- Underside of a small folding drone: it houses the battery, carries both rear arms and stands on the ground. 100,000 a year.
- Datum: ground below the centre; x right, y to the nose, z up.
- Deck above: underside z 24, slots 1.3 x 5.6 at x ±15.34, y −47.6, −15.3 and 12. 1.7 mm screws enter its 3.8 mm spigots at (±26.5, −42.5), which reach down to z 17.6, and (0, 64), down to z 22.1. Over each rear arm a rim, and a 7 mm collar for the top of the hinge, reach down to z 20.95.
- Battery: 29.1 wide, z 7.25 to 23.8, slides in at y −55, stops at y 25.5. Lower edges bevelled 2 mm; only this way up may enter. Its 8 mm wide barb drops 0.95 at y −48; its thumb pad, 10 wide, drops 3.9 from y −51.4 to the tail.
- Rear arms: 7.2 bores at (±26.5, −42.5), z 13.5 to 20.9. Open 30° behind sideways, fold 105° forward. Conical detent bump at radius 7.2. Lift 0.69 N, 86 mm out.
- Camera: 19 wide, 5 mm pegs at y 79, z 24, each with a 1 mm friction ring to be squeezed to 0.8; tilts 90° down.
- Video board, 22 x 24 at y 40.5, needs air.
- Falls of 1 m.

The battery sets the section: a tray 32 mm wide with walls of about 1.2 mm and a 1.1 mm floor, 0.15 mm below the pack. I mould it in ABS and part it at the level of the arm lugs, so the core forms the battery tunnel and the hollow feet.

Each rear arm turns just above a 1.8 mm lug with gussets beneath. The hinge is a hollow 7 mm post, so the screw that joins the shells runs through it and needs no boss of its own. Notches at radius 7.2 take the detent at both ends of travel. The open arm's stop is a rib that runs into the side wall beside a tab.

Six tabs enter the deck's slots and keep the thin walls from spreading. Two wedges in the mouth turn away a pack that is upside down, and a window in the floor takes its barb. Floor slots let air reach the video board. Survival of a 1 m fall is to be tested.

CAD program (build123d, mm):

```python
"""Belly cover."""

import math
from functools import cache
from build123d import *

HINGE_X, HINGE_Y = 26.5, 42.5
ARM_ANGLE = 30
REAR_Z = 13.5
REAR_FOLD = 105
WALL, THIN = 1.1, 1.0  # body shells and battery case; arms and camera
DRAFT = 0.012  # 0.7 degrees
BIG_CLEAR = 1.9
BIG_SINK = 3.7
ROOT_W, ARM_TAPER = 11.2, 0.051
ROOT_R, ROOT_FLANK = 8.4, 3.3  # round root, and the shoulders that meet the stops
ARM_H = 7.4
POST_D = 7
HINGE_H = 9.6
POST_H = 6
POST_SEAT = 3
SPIGOT_D = 3.8
UNDER, OVER = 0.2, 0.05  # end play of the root, which its detent holds up against the collar
BUMP_AT, BUMP_LEAN, NOTCH_TIP, NOTCH_H = 7.2, 0.78, 1.4, 1.05
FOLD_STOP = 25  # where the folded rear arm meets its stop
BELLY_Z, DECK_Z, LUG_T, LUG_R = 6, 24, 1.8, 9.8
TAB_X, TAB_YS, TAB = 15.34, (-47.6, -15.3, 12), (1.02, 5)  # the belly's walls stand in slots of the deck
LUG_Z, EAR_Z = REAR_Z - UNDER, REAR_Z + ARM_H + OVER
TAIL_Y, BELLY_W = -55, 16
EAR = [(BELLY_W + 0.15, TAIL_Y - 0.1), (30.5, -52.7, 3), (34.3, -34.3, 2.6), (23.9, -27.6), (BELLY_W + 0.15, -27.6)]
BELLY_SCREW = (0, 64)
FOOT_X, FOOT_YS, FOOT = 9.5, (-42.5, 57), (6.4, 10)  # the tail pair carries it when it is folded
VENT_ROWS, VENT_COLUMNS, VENT = (-26, -12, 2, 16, 34.8, 46.2), (-9, -4.5, 0, 4.5, 9), (1.8, 9)
CAMERA_Y = 79
CAMERA_W = 19
CAMERA_R = 7.5
PEG_D = 5
RING_GAP = 0.8
BAY_W, BAY_R = CAMERA_W / 2 + RING_GAP, CAMERA_R + 0.15
PACK_FRONT = 25.5
PACK_W = 29.1
PACK_KEY, KEY_L = 2, 8  # the pack's lower edges are chamfered, and pass two wedges in the tunnel's mouth only right way up
LATCH_TIP = -56.4
LATCH_Y, LATCH_BARB, LATCH_PAD = -48, (8, 0.95), (10, 5, 3.9)  # the barb catches 0.8 deep; the thumb pad stands 2.6 proud of the belly
WIFI = (22, 24, 0.8)
WIFI_Y = 40.5
WIFI_Z = BELLY_Z + WALL + 2


def polar(radius, angle, about=(0, 0)):
    return about[0] + radius * math.cos(math.radians(angle)), about[1] + radius * math.sin(math.radians(angle))


def both(half):
    """The whole outline from its right half, which runs from tail to nose."""
    return [*half, *((-p[0], *p[1:]) for p in reversed(half))]


def inset(corners, by):
    """An anticlockwise outline (x, y, radius) moved inward, by one amount or by one for each edge."""
    count = len(corners)
    by = by if isinstance(by, list) else [by] * count
    moved = []
    for i, corner in enumerate(corners):
        before, here, after = (Vector(*corners[(i + k) % count][:2]) for k in (-1, 0, 1))
        a, b = (here - before).normalized(), (after - here).normalized()
        turn = a.cross(b).Z
        point = here + (b * by[i - 1] - a * by[i]) / turn
        radius = [max(corner[2] - math.copysign(1, turn) * min(by[i - 1], by[i]), 0.3)] if len(corner) > 2 else []
        moved.append((point.X, point.Y, *radius))
    return moved


def outline(corners):
    """The face within corners (x, y) or (x, y, radius)."""
    runs = []
    for i, corner in enumerate(corners):
        before, here, after = (Vector(*corners[(i + k) % len(corners)][:2]) for k in (-1, 0, 1))
        a, b = (here - before).normalized(), (after - here).normalized()
        reach = corner[2] * math.tan(math.radians(a.get_angle(b)) / 2) if len(corner) > 2 else 0
        runs.append((here - a * reach, a, here + b * reach))
    edges = []
    for (start, way, end), (following, _, _) in zip(runs, runs[1:] + runs[:1]):
        if (end - start).length > 1e-6:
            edges.append(Edge.make_tangent_arc(start, way, end))
        if (following - end).length > 1e-6:
            edges.append(Edge.make_line(end, following))
    return Face(Wire(edges))


def oblong(x, y, width, length, radius=None):
    return [(x + i * width / 2, y + j * length / 2, *([radius] if radius else [])) for i, j in ((-1, -1), (1, -1), (1, 1), (-1, 1))]


def lofted(*levels):
    """A solid with straight flanks through (height, corners or face) levels."""
    faces = [(s if isinstance(s, Face) else outline(s)).moved(Pos(0, 0, z)) for z, s in levels]
    return Solid.make_loft([f.outer_wire() for f in faces], ruled=True)


def stack(shape, *levels):
    """One outline at several (height, inset) levels."""
    return lofted(*((z, shape(by) if callable(shape) else inset(shape, by)) for z, by in levels))


def drafted(corners, root, tip):
    """A pad, rib or pocket that narrows from the height of its root to that of its tip."""
    return stack(corners, (root, 0), (tip, DRAFT * abs(tip - root)))


def rib(a, b, root, tip, thickness=THIN):
    """A rib from a to b, that thick at its tip."""
    a, b = Vector(*a), Vector(*b)
    across = (b - a).normalized().cross(Vector(0, 0, 1)) * (thickness / 2 + DRAFT * abs(tip - root))
    return drafted([(p.X, p.Y) for p in (a + across, b + across, b - across, a - across)], root, tip)


def gusset(y, wall, tip, top, foot):
    """A triangular rib under a lug, from the wall at that x out to its tip."""
    slope = Plane((wall, y, foot), z_dir=(foot - top, 0, tip - wall))
    return rib((wall, y), (tip + 2, y), top + 0.1, foot - 0.5, WALL).split(slope)


def pin(at, diameter, tip, root, draft=DRAFT):
    """A round boss or cored hole with that diameter at its tip, which widens toward its root."""
    plane, length = Plane((*at, tip), z_dir=(0, 0, root - tip)), abs(root - tip)
    return Solid.make_cone(diameter / 2, diameter / 2 + draft * length, length, plane) if draft else Solid.make_cylinder(diameter / 2, length, plane)


def bore(at, diameter, z0, z1):
    return pin(at, diameter, z0, z1, 0)


def pair(shape):
    return [shape, shape.mirror(Plane.YZ)]


def arm_width(s):
    return ROOT_W - ARM_TAPER * s


def arm_edge(hinge_y, direction, s, side, gap=0.08):
    """A point beside the edge of a right-hand arm that points in that direction."""
    return polar(side * (arm_width(s) + gap), direction + 90, polar(s, direction, (HINGE_X, hinge_y)))


def post(at, root, base, diameter, height):
    """A screw post that takes the spigot of the shell above; base is the height of the arm that it would carry."""
    tip = diameter - 2 * DRAFT * height
    return pin(at, tip, base + height - 0.4, root) + pin(at, tip - 0.5, base + height, base + height - 0.4, 0.625)


def post_holes(at, below, base, height):
    seat = base + POST_SEAT
    return [pin(at, BIG_SINK, seat, below), bore(at, BIG_CLEAR, seat, seat + WALL), pin(at, SPIGOT_D + 0.25, seat + WALL, base + height)]


def detent_notches(hinge_y, direction, fold, floor):
    return [pin(polar(BUMP_AT, a, (HINGE_X, hinge_y)), NOTCH_TIP, floor - NOTCH_H, floor + 0.1, BUMP_LEAN) for a in (direction, direction + fold)]


def peg_seat(length):
    return Solid.make_cylinder(PEG_D / 2 + 0.1, 2 * length, Plane((-length, CAMERA_Y, DECK_Z), z_dir=(1, 0, 0)))


BELLY = both([(BELLY_W, TAIL_Y), (BELLY_W, 80, 3), (BELLY_W - 2.2, 83.6, 2)])
CHIN_Y, CHIN_SLOPE = 67, 0.65


def chin(wall=0.0):
    """What is cut from the belly's bow, so that it rises toward the camera."""
    z = BELLY_Z + wall * math.hypot(1, CHIN_SLOPE)
    side = Wire.make_polygon([(-20, CHIN_Y - 6, z - 6 * CHIN_SLOPE), (-20, 90, z - 6 * CHIN_SLOPE), (-20, 90, z + (90 - CHIN_Y) * CHIN_SLOPE)])
    return Solid.extrude(Face(side), (40, 0, 0))


def belly_bay(wall=0.0):
    plan = oblong(0, CAMERA_Y - BAY_R + 15, 2 * BAY_W, 30)
    return stack(plan, (BELLY_Z - 1, -wall - DRAFT * (DECK_Z - BELLY_Z + 1)), (DECK_Z + 1, -wall + DRAFT))


@cache
def belly_room():
    open_tail = lambda by: [by] * (len(BELLY) - 1) + [-2]
    return stack(BELLY, (BELLY_Z + WALL, open_tail(1.9)), (BELLY_Z + WALL + 0.7, open_tail(1.35)), (DECK_Z + 0.1, open_tail(1.19))) - chin(WALL) - belly_bay(WALL)


@cache
def make_belly_cover():
    floor, rear, base = BELLY_Z + WALL, (HINGE_X, -HINGE_Y), DECK_Z - POST_H
    lug = [(BELLY_W - 0.6, TAIL_Y + 0.05), *EAR[1:4], (BELLY_W - 0.6, EAR[3][1] + 3)]
    strut = lambda s: polar(s, -ARM_ANGLE, polar(ROOT_R + 1.3, -ARM_ANGLE - 90, rear))  # in line with the open arm's shoulder
    stop_x, stop_y = arm_edge(-HINGE_Y, REAR_FOLD - ARM_ANGLE, FOLD_STOP, 1)
    feet = [oblong(side * FOOT_X, y, *FOOT, 3) for side in (1, -1) for y in FOOT_YS]
    with BuildPart() as belly:
        add(stack(BELLY, (BELLY_Z, [1.4] * 5 + [0.06]), (BELLY_Z + 1.4, 0.05), (LUG_Z, 0), (DECK_Z, DRAFT * (DECK_Z - LUG_Z))))
        add([chin(), belly_bay()], mode=Mode.SUBTRACT)
        add([stack(foot, (BELLY_Z + 0.1, 0), (0.6, 0.7), (0, 1.3)) for foot in feet])
        add(pair(stack(lug, (LUG_Z - LUG_T, 0.6), (LUG_Z - 1, 0.05), (LUG_Z, 0.05))))
        add(pair(pin(rear, 2 * LUG_R, LUG_Z - LUG_T, LUG_Z)))
        add([half for y in (-HINGE_Y - 4, -HINGE_Y + 4) for half in pair(gusset(y, BELLY_W - 1, HINGE_X + 7, LUG_Z - LUG_T, BELLY_Z + 0.8))])
        add(pair(post(rear, LUG_Z - 0.5, REAR_Z, POST_D, HINGE_H)))
        # the rear arms' stops, which lead their load into the floor and, through a tab, into the deck
        add([*pair(rib(strut(ROOT_FLANK - 0.03), strut(-8.5), LUG_Z - 0.1, EAR_Z - 0.6, 2)), *pair(rib(strut(-2), strut(-8.5), EAR_Z - 0.7, DECK_Z - 0.2, 1.4))])
        add([*pair(rib((BELLY_W - 0.6, stop_y + 0.6), (stop_x, stop_y + 0.6), LUG_Z, DECK_Z - 0.2, 1.2)), *pair(gusset(stop_y + 0.6, BELLY_W - 1, stop_x - 0.6, LUG_Z, BELLY_Z + 0.8))])
        add(belly_room(), mode=Mode.SUBTRACT)
        add([tab for y in TAB_YS for tab in pair(stack(oblong(TAB_X, y, *TAB), (DECK_Z, 0), (DECK_Z + WALL - 0.4, 0.01), (DECK_Z + WALL, 0.25)))])
        key_x, key_y = PACK_W / 2 + 0.05 - PACK_KEY, TAIL_Y + 0.3 + KEY_L / 2
        add(pair(stack(oblong(key_x + 1.3, key_y, 2.8, KEY_L), (floor - 0.1, 0), (floor + 2.5, [0.05, 0, 0.05, 2.6]))))
        add([stack(foot, (floor, 1.05), (WALL, 1.75)) for foot in feet], mode=Mode.SUBTRACT)
        add(post(BELLY_SCREW, floor - 0.1, base, 6.2, POST_H))
        add([hole for side in (1, -1) for hole in post_holes((side * HINGE_X, -HINGE_Y), LUG_Z - LUG_T, REAR_Z, HINGE_H)] + post_holes(BELLY_SCREW, BELLY_Z, base, POST_H), mode=Mode.SUBTRACT)
        add([half for notch in detent_notches(-HINGE_Y, -ARM_ANGLE, REAR_FOLD, LUG_Z) for half in pair(notch)], mode=Mode.SUBTRACT)
        # the battery's stop and the seat of the video module
        add(pair(rib((8, PACK_FRONT + 0.8), (BELLY_W - 0.9, PACK_FRONT + 0.8), floor - 0.1, floor + 8, 1.2)))
        add([rib((-WIFI[0] / 2, y), (WIFI[0] / 2, y), floor - 0.1, WIFI_Z, WALL) for y in (WIFI_Y - WIFI[1] / 2 + 0.6, WIFI_Y, WIFI_Y + WIFI[1] / 2 - 0.6)])
        add([half for y in (WIFI_Y - 7, WIFI_Y + 7) for half in pair(rib((WIFI[0] / 2 + 0.15, y), (BELLY_W - 0.9, y), floor - 0.1, WIFI_Z + 2, 1.3))])
        add(peg_seat(BAY_W + 2), mode=Mode.SUBTRACT)
        with BuildSketch(Plane.XY.offset(BELLY_Z)):
            with Locations([(x, y) for x in VENT_COLUMNS for y in VENT_ROWS]):
                SlotOverall(VENT[1], VENT[0], rotation=90)
            with Locations((0, LATCH_Y - 0.25)):  # the latch catches here
                Rectangle(LATCH_BARB[0] + 1, 4.2, align=(Align.CENTER, Align.MIN))
            with Locations((0, TAIL_Y)):  # thumb notch
                RectangleRounded(LATCH_PAD[0] + 2, 2 * (LATCH_TIP + LATCH_PAD[1] + 0.3 - TAIL_Y), 1)
        extrude(amount=WALL, mode=Mode.SUBTRACT)
    return belly.part


result = make_belly_cover()
```
